Each solder feeder of a robot hangs in front of the moving carriage on two spacers like this one.

- Rear neighbour: a bar 8 mm thick, with an M5 × 16 screw coming through it along the spacer's axis.
- Front neighbour: the feeder's plate, 6 mm thick, with another M5 × 16 screw on the same axis.
- The two facing surfaces are 84 mm apart and must stay parallel.
- A cable runs past with its edge 10.9 mm from the axis.
- A feeder with its spool weighs about 1.5 kg. When the carriage runs into its end stop it slows at 71 m/s², so each spacer takes about 55 N sideways at its front end.
- Four are needed for each robot, 1,200 a year. The spacer rides on the carriage, so low mass counts.

A plain round spacer does this job, so the cheapest route is a sawn length of bright 6061 bar, faced and tapped at both ends.

I choose 14 mm across. The side load gives 55 N × 84 mm = 4,620 N mm at the rear. With the M5 hole taken out, the section there carries it at about 17 MPa. The end faces are wide enough to hold the feeder square, and 3.9 mm is left to the cable.

Facing to 84 mm sets the distance and keeps the two surfaces parallel. The threads are 12 mm deep at each end. The rear screw reaches 8 mm in and the front one 10 mm, so neither bottoms. The end edges have a 0.5 mm chamfer. Both ends are alike, so it can't be fitted the wrong way round.

CAD program (CadQuery, mm):

```python
"""Feeder post. ."""

import math
import cadquery as cq

PITCH = {3: 0.5, 4: 0.7, 5: 0.8, 6: 1, 8: 1.25, 10: 1.5}
LEAD_IN = 0.5
X_SEAT = 477
RIB_TOP = 47
PLATE_Y = X_SEAT - RIB_TOP
FEEDER_Y = 340
FEEDER_T = 6
POST_D = 14
POST_THREAD = 12


def tapped(m, depth):
    """Blind threads, drilled three pitches deeper."""
    r = (m - PITCH[m]) / 2
    drilled = depth + 3 * PITCH[m]
    return (
        cq.Workplane("XZ")
        .polyline([
            (0, 0),
            (m / 2, 0),
            (m / 2, depth),
            (r, depth),
            (r, drilled),
            (0, drilled + r / math.tan(math.radians(70))),
        ])
        .close()
        .revolve(360, (0, 0), (0, 1))
    )


POST_L = PLATE_Y - FEEDER_Y - FEEDER_T

thread = tapped(5, POST_THREAD)

post = (
    cq.Workplane("XY")
    .circle(POST_D / 2)
    .extrude(POST_L)
    .edges("%CIRCLE")
    .chamfer(LEAD_IN)
    .cut(thread)
    .cut(thread.mirror("XY", (0, 0, POST_L / 2)))
)

result = post
```
